A toy quadcopter needs a cockpit cover along its back, to give it a face and to close the openings in the shell below. Datum: floor, midway between the front rotor axes, y aft. The shell's crown stands at z = 52.5 mm at y = 17, 53.2 at 26, 52 at 45, 49.5 at 62, 45.5 at 86 and 43.4 at 106. Its openings run from y = 30 to 70 (21 mm wide, then 18 from y = 56) and from 78 to 98 (10 mm wide). Two round seats, 3.2 mm across, lie on the centreline at y = 24, z = 48.5 and y = 74, z = 44, each with a 1.6 mm hole through its floor. Stay under z = 60, and under z = 48.5 behind y = 90, where a rotor sweeps. It carries only handling loads. 50,000 a year; keep it light.

The cover has to follow a curved back closely and weigh little, so I mould it in ABS with a 0.9 mm wall. Its underside is cut to the shell's own surface with a 0.1 mm gap, which leaves an even joint line.

It runs from y = 13 to 110 mm and is about 26 mm across at its widest, enough to cover every opening. The highest point is z = 56 mm, and it falls below 48.5 mm before the rotor's sweep.

Two 3 mm posts reach down into the seats. Screws from inside the shell enter their 1.05 mm pilot holes, so no fastener shows.

The windscreen, its frame and two spine ribs stand 0.4 mm proud. They give paint a clear edge and need no second piece. All of it draws straight up and down from a two-part mould.

The model, in CadQuery:

```python
"""Canopy."""

import math
import cadquery as cq

WALL = 0.9
PIN_DRAFT = 0.6
GAP = 0.1
BACK = [(-2, 3.6, 35.5, 3.1, 39.5, 42), (0, 8.5, 35.5, 7.5, 40, 44), (4, 15, 34, 13.8, 41, 47), (10, 20, 30, 19, 42.5, 50.5),
        (17, 22.5, 29, 21.5, 44, 52.5), (26, 23, 29, 22, 44.5, 53.2), (45, 21, 29, 20, 43, 52), (62, 18, 30, 17, 40.5, 49.5),
        (86, 13.2, 31, 12.3, 39, 45.5), (106, 8.4, 32, 7.5, 40, 43.4), (116, 7, 32, 6.2, 40.7, 43.2), (126, 7, 32, 6.2, 40.7, 43.2)]
CANOPY = [(13, 3.6, 49, 3, 52.3, 53), (15.5, 7.5, 49, 6.7, 52.6, 53.9), (21, 11.4, 49, 10.4, 52.8, 55.1), (32, 13.4, 49, 12.3, 53, 55.6),
          (44, 13.2, 48, 12, 52.6, 55.6), (52, 12.4, 47, 11.2, 51.6, 55), (64, 11, 45, 9.8, 49.8, 52.8), (86, 8, 42, 7, 46.6, 48.6),
          (104, 5.4, 40, 4.7, 44.4, 45.4), (110, 4, 40, 3.4, 44.1, 44.7)]
WINDSCREEN = [(0, 16), (6.5, 18), (10.2, 25), (11, 35), (9.6, 43.5), (0, 47)]
SCREEN_FRAME = ([(11.4, 43.6), (6.6, 48), (0, 49.4)], [(0, 52), (6.8, 50.8), (11.1, 47)])
SPINE_RIB = [(2.6, 58), (4.2, 58), (2.6, 100), (1.4, 100)]
SCREEN_RELIEF = 0.4
CANOPY_POSTS = [(24, 48.5), (74, 44)]  # station and seat
SMALL_PILOT = 1.05
SMALL_BOSS = 3


def peg(d, y, z0, z1):
    """A round post of diameter d at z0, which widens toward z1 by the draft."""
    height = abs(z1 - z0)
    return cq.Solid.makeCone(d / 2, d / 2 + height * math.tan(math.radians(PIN_DRAFT)), height,
                             cq.Vector(0, y, z0), cq.Vector(0, 0, z1 - z0))


def pin_hole(d, y, mouth, floor):
    """A moulded hole for a screw, which narrows from its mouth."""
    return peg(d - 0.05, y, floor, mouth)


def eased(rows, count):
    """Rows at even steps, on curves that pass through the given ones and never overshoot them."""
    steps = [math.hypot(b[0] - a[0], max(abs(v - u) for u, v in zip(a[1:], b[1:]))) ** 0.6 for a, b in zip(rows, rows[1:])]
    rates = [[(v - u) / h for u, v in zip(a, b)] for a, b, h in zip(rows, rows[1:], steps)]
    slopes = [rates[0], *([2 * p * q / (p + q) if p * q > 0 else 0 for p, q in zip(a, b)] for a, b in zip(rates, rates[1:])), rates[-1]]
    out = []
    for i in range(count):
        s, k = i * sum(steps) / (count - 1), 0
        while k < len(steps) - 1 and s > steps[k]:
            s, k = s - steps[k], k + 1
        t, h = s / steps[k], steps[k]
        out.append([(1 + 2 * t) * (1 - t) ** 2 * a + t * (1 - t) ** 2 * h * p + t * t * (3 - 2 * t) * b + t * t * (t - 1) * h * q
                    for a, b, p, q in zip(rows[k], rows[k + 1], slopes[k], slopes[k + 1])])
    return out


def arch(y, half, rim, crease_x, crease_z, crown, past):
    """A section across Y: two leaning sides, which run on past the rim, and a crowned roof between the creases."""
    shoulder = crease_z + 0.8 * (crown - crease_z)
    roof = [(crease_x, crease_z), (0.86 * crease_x, shoulder), (0.4 * crease_x, (32 * crown - 2 * crease_z - 10 * shoulder) / 20)]
    side = [(half + 0.2, rim - past), (half - 0.15, (rim - past + crease_z) / 2), (crease_x, crease_z)]

    def at(points, hand):
        return [cq.Vector(hand * x, y, z) for x, z in points]

    return cq.Wire.assembleEdges([
        cq.Edge.makeBezier(at(side, 1)),
        cq.Edge.makeBezier(at(roof, 1) + at(roof[::-1], -1)),
        cq.Edge.makeBezier(at(side[::-1], -1)),
        cq.Edge.makeLine(at(side, -1)[0], at(side, 1)[0]),
    ])


def body(rows, inset=0.0):
    """A smooth solid along Y through the rows, or the one that lies `inset` inside it."""
    rows = eased(rows, 2 * len(rows))
    sections = []
    for k, (y, half, rim, crease_x, crease_z, crown) in enumerate(rows):
        a, b = rows[max(k - 1, 0)], rows[min(k + 1, len(rows) - 1)]
        slope = [(v - u) / (b[0] - a[0]) for u, v in zip(a, b)]
        along = inset * (1 if k == 0 else -1 if k == len(rows) - 1 else slope[1] / math.hypot(1, slope[1]))

        def moved(i, size):
            return size + slope[i] * along - inset * math.hypot(1, slope[i])

        sections.append(arch(y + along, moved(1, half), rim, moved(3, crease_x), crease_z - 0.5 * inset, moved(5, crown), 2.5 + inset))
    return cq.Solid.makeLoft(sections)


def flipped(points):
    return [(-x, y) for x, y in points[::-1]]


# The canopy's skin, its room and its posts.
screen = (
    cq.Workplane("XY", origin=(0, 0, 36))
    .spline(WINDSCREEN + flipped(WINDSCREEN)[1:-1] + WINDSCREEN[:1])
    .close()
    .extrude(24)
)
rib = cq.Workplane("XY", origin=(0, 0, 36)).polyline(SPINE_RIB).close().extrude(24)
front = SCREEN_FRAME[0] + flipped(SCREEN_FRAME[0])[1:]
rear = flipped(SCREEN_FRAME[1]) + SCREEN_FRAME[1][1:]
frame = (
    cq.Workplane("XY", origin=(0, 0, 50))
    .spline(front)
    .lineTo(*rear[0])
    .spline(rear[1:], includeCurrent=True)
    .close()
    .extrude(10)
)
raised = [
    body(CANOPY, -SCREEN_RELIEF).intersect(prism.val()).cut(body(CANOPY, WALL / 2))
    for prism in (screen, frame, rib, rib.mirror("YZ"))
]
skin = body(CANOPY).fuse(*raised).clean()
room = body(CANOPY, WALL)
posts = [
    peg(SMALL_BOSS, y, seat, seat + 6.2).cut(pin_hole(SMALL_PILOT, y, seat - 1, seat + 4.5))
    for y, seat in CANOPY_POSTS
]

canopy = cq.Workplane(obj=skin.cut(room, body(BACK, -GAP))).clean()
result = canopy.union(cq.Workplane("XY").newObject(posts))
```
